- Holds a serving robot's two live charging contacts, 48 V and 3 A, against the push of a dock: 10 N on each.
- Datum: midway between the contacts' terminals, under their top legs; x forward, z up.
- Contacts: brass angles 16 wide and 1.9 thick, bent to an inside radius of 2, at y = ±20. Top legs lie on z = 0; the faces hang down to z = -20 with their inner side at x = -24.1. Each has a round nut under its terminal at x = 0 (7.9 mm across, 2 high), and a 4 mm hole at x = -14 for a 3.5 x 13 tapping screw.
- Chassis plate: z = -32, M4 threads at (-14, 0) and (6, 0).
- Rear cover: wall from x = -25 to -22, with an opening 18.5 wide round each contact.
- A post's face stands at x = 17.
- UL 94 V-0 plastic. Mop water. 3,000 a year.

Live parts and V-0 point to a moulded insulator; glass-filled nylon adds stiffness for the screws. One moulding with two towers fixes the 40 mm between contacts, which two loose blocks would leave to assembly.

Each tower is 17 mm wide at its foot, so it stands in the cover's opening with 0.75 a side and nearly fills it. Its rear wall lies right behind the brass face and takes the dock's push. The rear top edge is rounded to 2.5 mm to clear the bend of the brass.

The towers are hollow from below with 2.5 mm walls, and draw straight out of a two-plate mould with 0.6 degrees of draft. Inside each, a cored boss takes the tapping screw that holds the contact. The nut drops into an 8.3 mm hole, which also keeps the contact from turning, and no plastic is clamped in the electrical joint.

A 3 mm web joins the feet and carries both M4 screws. It stops short of the cover's wall.

The model, in CadQuery:

```python
"""Dock block."""

import math
import cadquery as cq

SIDES = (-1, 1)  # right, left
WALL = 3  # thickness of the web
CLEAR = {3: 3.4, 4: 4.5, 5: 5.5, 6: 6.6, 8: 9}
PILOT = {2.9: 2.3, 3.5: 2.8}  # for thread-forming screws
CLINCH = {3: (4.2, 6.3, 1.5, 0.9), 4: (5.4, 7.9, 2, 0.9), 8: (10.5, 12.7, 5.5, 1.4)}  # self-clinching nuts: hole, body, height, shank
REAR_X = -240
DOCK_X = -215
DOCK_Y = 20
DOCK_W = 16
DOCK_HIGH, DOCK_WALL, DOCK_BACK, DOCK_FRONT, CONTACT_SCREW_X = 32, 2.5, REAR_X + 0.9 - DOCK_X, 12, -14
DOCK_SCREWS = [(-14, 0), (6, 0)]


def prism(u0, u1, centres, width, depth, draft):
    """Oblongs from u0 to u1, drawn depth up from the foot of the block; they narrow by draft degrees."""
    return (
        cq.Workplane("XY", origin=((u0 + u1) / 2, 0, -DOCK_HIGH))
        .pushPoints([(0, v) for v in centres])
        .rect(u1 - u0, width)
        .extrude(depth, taper=draft)
    )


def pegs(z, d, length, draft):
    """A round boss or hole under each contact, d across at its start at z; it narrows downwards by draft degrees."""
    end = d / 2 - length * math.tan(math.radians(draft))
    return cq.Workplane("XY").pushPoints([(CONTACT_SCREW_X, s * DOCK_Y) for s in SIDES]).eachpoint(
        cq.Solid.makeCone(d / 2, end, length, cq.Vector(0, 0, z), cq.Vector(0, 0, -1))
    )


def dock_towers(w=0):
    """One under each contact; its rear wall backs the contact's face and takes the dock's push."""
    return prism(DOCK_BACK - 0.1 + w, DOCK_FRONT - w, [s * DOCK_Y for s in SIDES], DOCK_W + 1 - 2 * w, DOCK_HIGH - w, 0.6)


block = dock_towers().edges("|Y and >Z").fillet(DOCK_WALL)
block = (
    block.union(prism(DOCK_BACK + 4, DOCK_FRONT - 0.5, [0], 2 * DOCK_Y, WALL, 1))
    .cut(dock_towers(DOCK_WALL))
    .union(pegs(-1, 7.5, 13, 0.6))
    .cut(pegs(0, PILOT[3.5] + 0.1, 12, 0.6))
)

result = (
    block.copyWorkplane(cq.Workplane("XY"))
    .pushPoints([(0, s * DOCK_Y) for s in SIDES])  # the nuts lie in these, and keep the contacts from turning
    .hole(CLINCH[4][1] + 0.4)
    .pushPoints(DOCK_SCREWS)
    .hole(CLEAR[4])
)
```
